Design a renewable gripping surface for a soft plastic finger. Distances run along the finger's contact band from the upper end of the surface.

- The band is flat, 2.2 thick, 19.6 wide at 0 and about 13 at the tip, which is round and ends at 72.
- Behind the band are ribs about 1 thick, at 6.8 and then every 10.4, six in all. The spaces between them are open on both sides.
- The finger's back band slopes toward the contact band by 20° and meets it at the tip.
- Goods such as fruit and pouches are pressed with up to 15 N at the middle and 8 N at the tip. They must neither slip nor be marked; friction of about 0.8 is wanted on dry goods.
- The finger bends strongly, and the surface must follow it.
- Students change it by hand, without glue.
- 2,000 a year plus spares.

Silicone grips dry goods well, is soft enough not to mark them and stretches, so the pad can hold itself on the finger. It is compression moulded round a loose mandrel shaped like the finger.

A closed cap goes over the tip and keeps the pad from sliding up the finger. Above it the pad is an open channel, 1.7 mm thick in front with side walls of about 1.3 mm, and 0.25 mm tighter than the band on each side. Twelve small lugs, six on each side, reach 1.4 mm in behind the band, one in each space above a rib. Gaps of 2.2 mm between them leave the ribs free to swing. The side walls are cut down there too, so the pad bends with the finger. The finger points down, so lifted goods pull the pad toward the tip, and the cap cannot hold it that way. Friction on the band, under the grip, does so, together with the lugs, which catch on the ribs below them.

The front has diamond pockets 0.4 mm deep, which leave a lattice of ridges 0.8 mm wide inside a plain rim. Whether it reaches a friction of 0.8 on pouches has to be tested.

The part in CadQuery (millimetres):

```python
"""Pad. A silicone sleeve: the cap goes over the tip, and the lugs hook in between the ribs.

The origin is on the contact band, at the pad's upper end. The brief's distances run toward -y; x points into the finger.
"""

import cadquery as cq
from math import radians, sin, sqrt, tan

FINGER_L, ROOT_H, ROOT_HALF, FLANK_ANGLE = 86, 11, 14.5, 10
ROOT_W, TIP_W = 20, 13
BAND_T = 2.2
RIB_COUNT, RIB_FIRST, RIB_PITCH = 6, 16.1, 10.2
DRAFT = 0.6
PAD_FROM, PAD_L, PAD_T, PAD_WALL = 9.8, 73, 1.7, 1
PAD_GRIP = 0.25  # it is stretched across the finger
LUG_T, LUG_REACH, LUG_GAP, LUG_RAMP = 1.2, 1.4, 2.2, 1
CAP_FROM, CAP_WALL, CAP_R = 68.2, 1.5, 3
TREAD_PITCH, TREAD_RIDGE, TREAD_DEPTH, TREAD_RIM = 5.4, 0.8, 0.4, 0.6
SLOPE = tan(radians(FLANK_ANGLE))
TIP_Y = ROOT_H / 2 - FINGER_L
RIB_YS = [-RIB_FIRST - k * RIB_PITCH for k in range(RIB_COUNT)]


def half_depth(y):
    """From the finger's middle line to the outside of a band."""
    return ROOT_HALF + (y + ROOT_H / 2) * SLOPE


def half_width(y):
    """From the finger's parting plane to its side, below the root."""
    return ROOT_W / 2 + (y + ROOT_H / 2) * (ROOT_W - TIP_W) / 2 / (FINGER_L - ROOT_H)


def on_pad(x, y):
    """A point of the finger, in the pad's coordinates."""
    point = (PAD_PLACE.inverse * cq.Location((x, y, 0))).toTuple()[0]
    return point[0], point[1]


def band_half_width(y):
    """The contact band's half width at the pad's y."""
    return half_width((PAD_PLACE * cq.Location((0, y, 0))).toTuple()[0][1])


def in_pad_frame(body):
    """A body of the finger, in the pad's coordinates."""
    return cq.Workplane(obj=body.val().moved(PAD_PLACE.inverse))


PAD_PLACE = cq.Location((-half_depth(-PAD_FROM), -PAD_FROM, 0), (0, 0, 1), FLANK_ANGLE)
RIB_FEET = [on_pad(BAND_T - half_depth(y), y)[1] for y in RIB_YS]
LUG_SPANS = [(foot + LUG_GAP / 2, above - LUG_GAP / 2) for foot, above in zip(RIB_FEET, [LUG_GAP / 2, *RIB_FEET])]


def finger_body(top=ROOT_H / 2):
    """Both flanks and the round tip, as a prism across the finger's width."""
    lean = radians(FLANK_ANGLE)
    apex = -ROOT_H / 2 - ROOT_HALF / SLOPE
    tip_r = (TIP_Y - apex) / (1 / sin(lean) - 1)
    return (
        cq.Workplane("XY", origin=(0, 0, -ROOT_W))
        .polyline([(0, apex), (half_depth(top), top), (-half_depth(top), top)])
        .close()
        .extrude(2 * ROOT_W)
        .edges("<Y")
        .fillet(tip_r)
    )


def finger_taper(grow=0):
    """The finger's width from root to tip, as a prism across its depth."""
    end = TIP_Y - ROOT_H
    side = [(ROOT_H, ROOT_W / 2 + grow), (-ROOT_H / 2, ROOT_W / 2 + grow), (end, half_width(end) + grow)]
    return (
        cq.Workplane("YZ", origin=(-2 * ROOT_HALF, 0, 0))
        .polyline(side + [(y, -z) for y, z in reversed(side)])
        .close()
        .extrude(4 * ROOT_HALF)
    )


def pad_blank():
    """The pad's outside: a strip along the contact band, and the cap at the tip."""
    back, lean = BAND_T + LUG_T, tan(radians(2 * FLANK_ANGLE))
    rim = on_pad(half_depth(-CAP_FROM) + CAP_WALL, -CAP_FROM)
    heel = (rim[0] - (PAD_L + rim[1]) * lean, -PAD_L)
    outline = [(-PAD_T, 0), (-PAD_T, -PAD_L), heel, rim, (back, rim[1] + (rim[0] - back) * SLOPE), (back, 0)]
    return (
        cq.Workplane("XY", origin=(0, 0, -ROOT_W))
        .polyline(outline)
        .close()
        .extrude(2 * ROOT_W)
        .edges(cq.selectors.NearestToPointSelector((*heel, 0)))
        .fillet(CAP_R)
        .intersect(in_pad_frame(finger_taper(PAD_WALL)))
    )


def tread():
    """Diamond pockets that leave a raised lattice inside a plain rim; x runs along the pad."""
    ends = [(y, band_half_width(y) + PAD_WALL - TREAD_RIM) for y in (-TREAD_RIM, TREAD_RIM - PAD_L)]
    side, step = TREAD_PITCH / sqrt(2) - TREAD_RIDGE, TREAD_PITCH / 2
    rows, columns = round(PAD_L / step), round(ROOT_W / 2 / step)
    centres = [(-TREAD_RIM - i * step, j * step) for i in range(rows) for j in range(-columns, columns + 1) if (i + j) % 2]
    face = cq.Workplane("YZ", origin=(-PAD_T, 0, 0))
    field = face.polyline(ends + [(y, -z) for y, z in reversed(ends)]).close().extrude(TREAD_DEPTH)
    pockets = (
        cq.Workplane("YZ", origin=(-PAD_T, 0, 0))
        .pushPoints(centres)
        .polygon(4, side * sqrt(2))
        .extrude(TREAD_DEPTH)
        .intersect(field)
    )
    return pockets.solids().filter(lambda pocket: pocket.Volume() > side**2 / 6 * TREAD_DEPTH)


def pad_room():
    """What the finger takes up inside the pad, and the shape of the mould's mandrel: it has draft toward its back."""
    ends = [(y, band_half_width(y) - PAD_GRIP) for y in (2 * ROOT_H, -FINGER_L)]
    return (
        cq.Workplane("YZ", origin=(-PAD_T, 0, 0))
        .polyline(ends + [(y, -z) for y, z in reversed(ends)])
        .close()
        .extrude(ROOT_HALF, taper=DRAFT)
        .intersect(in_pad_frame(finger_body(top=2 * ROOT_H)))
    )


def pad_lugs():
    """A lug on each side of each window, to lie behind the contact band."""
    outside, between = (in_pad_frame(finger_taper(grow)) for grow in (PAD_WALL, -LUG_REACH))
    lugs = cq.Workplane("XY", origin=(0, 0, -ROOT_W))
    for foot, head in LUG_SPANS:
        lugs = lugs.polyline(
            [(BAND_T, foot), (BAND_T + LUG_T, foot + LUG_RAMP), (BAND_T + LUG_T, head - LUG_RAMP), (BAND_T, head)]
        ).close()
    return lugs.extrude(2 * ROOT_W).intersect(outside).cut(between)


# between the lugs the side walls are lower
low_end = LUG_SPANS[-1][0] + LUG_RAMP
wall_relief = cq.Workplane("XY", origin=(BAND_T + LUG_T / 2, low_end, 0)).box(
    LUG_T, -low_end, 2 * ROOT_W, centered=(False, False, True)
)

result = pad_blank().cut(pad_room()).cut(wall_relief).union(pad_lugs()).cut(tread())
```
